Design the insulator that carries a vacuum gauge's live 2 mm molybdenum rod out through the end of an earthed steel tube, tight to 1e-11 mbar and with at least 12.5 mm of surface path in air at 3.3 kV DC. Measured upward from its sealing face, it stands in a 13 mm bore on a silver ring seal of 9 mm bore and 1.6 mm cord; an earthed washer, 12.7 x 9 mm, presses on it at 7 mm, held to ±0.01 mm; a plastic tube of 5.5 mm bore surrounds the rod from 7.9 mm up, and a live contact starts at 19.5 mm. It bears an estimated 6.5 kN of clamping force, gas at up to 9 bar from below and repeated bakes at 250 °C, and must come out for cleaning; we need 500 a year.

High voltage, ultra-high vacuum and baking together point to alumina. It is pressed, fired and diamond-ground, and the sealing face is lapped.

Alumina is strong in compression and weak in bending, so the body is a plain 12.9 mm disc, 7 mm thick. The washer bears on it directly above the seal's 10.6 mm centre circle, and the clamping force runs straight through. Gas adds little: 0.9 N/mm² x 88 mm² = 80 N. The 0.1 mm of play in the bore lets the disc slide out, and grows in a bake because steel expands more.

A 4.8 mm nose rises 11 mm round the rod. With its end face and the ring out to the washer, that gives about 14 mm of path in air. It clears the plastic tube by 0.35 mm all round and stops 1.5 mm below the contact. The nose is glazed. Underneath, a 6 mm cup adds 2.5 mm of path on the vacuum side.

The 2.05 mm bore is metallised, and the rod is brazed into it.

The part in CadQuery (millimetres):

```python
"""Feedthrough. The glazed nose gives 14 of creepage in air; the cup lengthens that in vacuum. `stock` is left for grinding."""

import cadquery as cq

PLAY = 0.1  # sliding fits, off the shaft
EDGE = 0.3  # edge break
SEAT_D = 13
CERAMIC_H, NOSE_D, NOSE_H, CUP_D, CUP_DEPTH = 7, 4.8, 11, 6, 2.5
ANODE_D = 2
BRAZE_GAP = 0.05


def half_section(*corners):
    """The sketch of a turned piece, from its corners: (diameter, z) or (diameter, z, chamfer)."""
    points = [cq.Vector(d / 2, z) for d, z, *_ in corners]
    outline = []
    for i, (point, corner) in enumerate(zip(points, corners)):
        if len(corner) == 3:
            size = corner[2]
            for neighbour in (points[i - 1], points[(i + 1) % len(points)]):
                outline.append(point + (neighbour - point).normalized() * size)
        else:
            outline.append(point)
    return cq.Workplane("XZ").polyline(outline).close()


stock = 0

outside, bore, low, high = SEAT_D - PLAY + 2 * stock, ANODE_D + BRAZE_GAP - stock, -stock, CERAMIC_H + stock
ceramic = half_section(
    (bore, CUP_DEPTH), (CUP_D, CUP_DEPTH, EDGE), (CUP_D, low, EDGE + stock), (outside, low, EDGE + 2 * stock),
    (outside, high, EDGE + 2 * stock), (NOSE_D, high, EDGE), (NOSE_D, CERAMIC_H + NOSE_H, EDGE),
    (bore, CERAMIC_H + NOSE_H)).revolve(360, (0, 0), (0, 1))

result = ceramic
```
